A drone's folding arms swing between two flat frame plates. This part sets where an arm stops, and also ties the plates together.

- The plates are 2 mm thick, with inner faces 36 mm apart. Each has a 4.5 mm hole on the part's axis, for an M4 x 10 button-head screw from outside.
- In the open position a 30 mm carbon tube rests against the part at mid-height. The tube's axis passes 20 mm from the part's axis. In the folded position a flat metal face stops 5 mm from the axis of a second, identical part.
- In flight the rotor's reaction, 2.2 N m at most about the arm's pivot, presses the tube on the part 61 mm from that pivot.
- It works in spray mist and fertiliser dust.
- Each aircraft has 12, so 720 a year are needed.

The tube touches at a point and the flat face along a line, both 5 mm from the axis, so the post is a plain 10 mm cylinder, 36 mm long. Being round, it can be screwed in at any angle and still stop the arm at the same place.

The load is small: 2.2 / 0.061 = 36 N at mid-span. Even as a simply supported beam, that gives 36 x 36 / 4 = 324 N mm, or about 3 MPa. Aluminium 6061-T6 is ample and light, and it turns quickly from bar.

A 3.3 mm core hole runs right through, and each end is tapped M4 for 12 mm. The screws reach 8 mm in, so they never bottom. A wall of 3 mm remains round the thread. Both ends have a 0.4 mm chamfer. The post is tumbled and anodised against the fertiliser.

The part in OpenSCAD (millimetres):

```openscad
// Stop post.

$fn = 96;

PITCH = [[3, 0.5], [4, 0.7], [5, 0.8], [6, 1.0]];
FRAME_GAP = 36;
STOP_D = 10;
POST_TAP = 12;
END_CHAMFER = 0.4;
d = STOP_D;
thread = 4;
eps = 0.01;

module chamfered_rod(r, h, c) {
    rotate_extrude()
        polygon([
            [0, 0], [r - c, 0], [r, c],
            [r, h - c], [r - c, h], [0, h]
        ]);
}

module post() {
    difference() {
        chamfered_rod(d / 2, FRAME_GAP, END_CHAMFER);
        translate([0, 0, -eps])
            cylinder(r = (thread - lookup(thread, PITCH)) / 2, h = FRAME_GAP + 2 * eps);
        for (z = [-eps, FRAME_GAP - POST_TAP])
            translate([0, 0, z])
                cylinder(r = thread / 2, h = POST_TAP + eps);
    }
}

post();
```
